A moving print head needs a housing that keeps fingers out. Datum: the nozzles' axis and the head plate's front face. M3 threads: in the top and bottom edges of a slide plate, 132 mm high as far as 106 mm back and 110 mm high behind that, 63 mm right, 21 and 86 mm back; in the head plate's left edge, 53.5 mm left, 3 mm back, 40 mm up and down. Behind it stands a fixed cover, 129 mm high and 126 mm inside, its left face 52 mm left and its front end 171 mm back; the head moves 25 mm forward and 55 mm back from there, and the two must always overlap. Lamps blow hot air up and down over 60 x 50 mm, centred 48 mm back. A 30 W board faces left, centred 81 mm back. Sensor feet with two holes 28 mm apart sit above and below, 15 mm left, 184 mm back. Nothing may reach 3 mm ahead of the datum. 200 a year.

The slide plate stands at the right side, so the cover has three walls: a channel folded from 1.5 mm steel, 135 mm high, 123 mm wide and 226 mm long. Inside it is 132 mm high, which fits the slide plate and clears the fixed cover by 1.5 mm above, below and at the left.

The right side is shut only with a higher slide plate. Behind 106 mm back, a plate 110 mm high leaves 11 mm open above and below it, up to 90 mm long. A finger fits in, and the plate's shoulder closes to 10 mm from the fixed cover's end. The plate's designer is therefore asked to make its rear part 124 mm high: that leaves 4 mm open, and 1 mm of play above and below inside the fixed cover. The shoulder is then 4 mm high, so its corners may have a radius of 1.5 mm at most. The head must not run in this cover without that plate.

The length follows from the stroke. With the head fully forward, the fixed cover's end lies 196 mm behind the head plate's face. The channel reaches 224 mm back, so 28 mm of overlap remains. In front it stands 2 mm ahead of that face, inside the limit.

Five slots of 62 x 6 mm in the top and five in the bottom let the lamps' air out. Five upright slits, 8 mm wide, open the left wall beside the 30 W board, 18 to 110 mm back. At their pitch of 23 mm, the next three, 133, 156 and 179 mm back, would pass the fixed cover's front edge as the head moves. A fingertip fits into 8 mm, and that edge, 1.5 mm behind the wall, would shear it. A fourth would always lie over the fixed cover and let no air in. With the head fully back, the edge stands 116 mm back, 2 mm behind the last slit and 10 mm from that slit's front side, so a finger that fits into 8 mm isn't caught. The five slits give 44 cm2, more than the 36 cm2 of the lamps' ten slots.

The sensor feet sit on self-clinching M3 studs, which need no access from inside. All openings are laser-cut in the flat blank. It is then brushed, folded and powder coated.

The model, in CadQuery:

```python
"""Nose cover: x runs right from its left face, y forward from its rear end, z up from its mid-height.

The nozzles' axis and the head plate's front face meet at x = 55, y = 224, z = 0.
The constants named _Y count from another zero, where that face is at 756.
"""

import cadquery as cq

BAR = 35
WIDTH = 240
POST_X = WIDTH - BAR
GUIDE_FACE = POST_X - BAR
BLOCK_HEIGHT = 28
CARRIAGE_PLATE = 8
CARRIAGE_X = GUIDE_FACE - BLOCK_HEIGHT - CARRIAGE_PLATE
SKIN = 1.5
MINI_HEIGHT = 13
SLIDE_PLATE = 6
SLIDE_X = CARRIAGE_X - MINI_HEIGHT - SLIDE_PLATE
NOSE_Y, NOSE_WIDTH, NOSE_HEIGHT = (532, 758), 123, 135
NOSE_INSIDE = NOSE_HEIGHT - 2 * SKIN
SLIT, SLIT_PITCH, SLIT_COUNT, SLIT_Y = (8, 112), 23, 5, 692  # one more at the rear would pass the fixed cover's edge
NOSE_SCREW_Y, NOSE_SIDE_SCREWS = (670, 735), 80
HEAD_PLATE = 6
HEAD_PLATE_Y = 750
NOZZLE_X = 55
EXHAUST, EXHAUST_PITCH, EXHAUST_COUNT, EXHAUST_Y = (62, 6), 10, 5, 707
PROBE_X = 40
PROBE_Y = 572
HOLDER_SCREWS = 28
CLEARANCE = {3: 3.4, 4: 4.5, 5: 5.5, 6: 6.6, 8: 9}

top = NOSE_HEIGHT / 2
length = NOSE_Y[1] - NOSE_Y[0]

# Bent sheet, open to the right and at both ends
inside = (
    cq.Workplane("XY", origin=(SKIN, 0, 0))
    .box(NOSE_WIDTH - SKIN, length, NOSE_INSIDE, centered=(False, False, True))
    .edges("|Y and <X")
    .fillet(SKIN)
)
part = (
    cq.Workplane("XY")
    .box(NOSE_WIDTH, length, NOSE_HEIGHT, centered=(False, False, True))
    .edges("|Y and <X")
    .fillet(2 * SKIN)
    .cut(inside)
)

slits = (
    cq.Workplane("YZ", origin=(0, SLIT_Y - NOSE_Y[0], 0))
    .rarray(SLIT_PITCH, 1, SLIT_COUNT, 1)
    .slot2D(SLIT[1], SLIT[0], 90)
    .extrude(SKIN)
)
exhaust = (
    cq.Workplane("XY", origin=(NOZZLE_X, EXHAUST_Y - NOSE_Y[0], 0))
    .rarray(1, EXHAUST_PITCH, 1, EXHAUST_COUNT)
    .slot2D(*EXHAUST)
    .extrude(top, both=True)
)

# Screw holes for the slide and the head plate, and holes for the holder's studs
slide = (
    cq.Workplane("XY")
    .pushPoints([(SLIDE_X + SLIDE_PLATE / 2, y - NOSE_Y[0]) for y in NOSE_SCREW_Y])
    .circle(CLEARANCE[3] / 2)
    .extrude(top, both=True)
)
head = (
    cq.Workplane("YZ", origin=(0, HEAD_PLATE_Y + HEAD_PLATE / 2 - NOSE_Y[0], 0))
    .pushPoints([(0, -NOSE_SIDE_SCREWS / 2), (0, NOSE_SIDE_SCREWS / 2)])
    .circle(CLEARANCE[3] / 2)
    .extrude(SKIN)
)
studs = (
    cq.Workplane("XY", origin=(PROBE_X, PROBE_Y - NOSE_Y[0], 0))
    .pushPoints([(-HOLDER_SCREWS / 2, 0), (HOLDER_SCREWS / 2, 0)])
    .circle(3 / 2)
    .extrude(top, both=True)
)

result = part.cut(slits).cut(exhaust).cut(slide).cut(head).cut(studs)
```
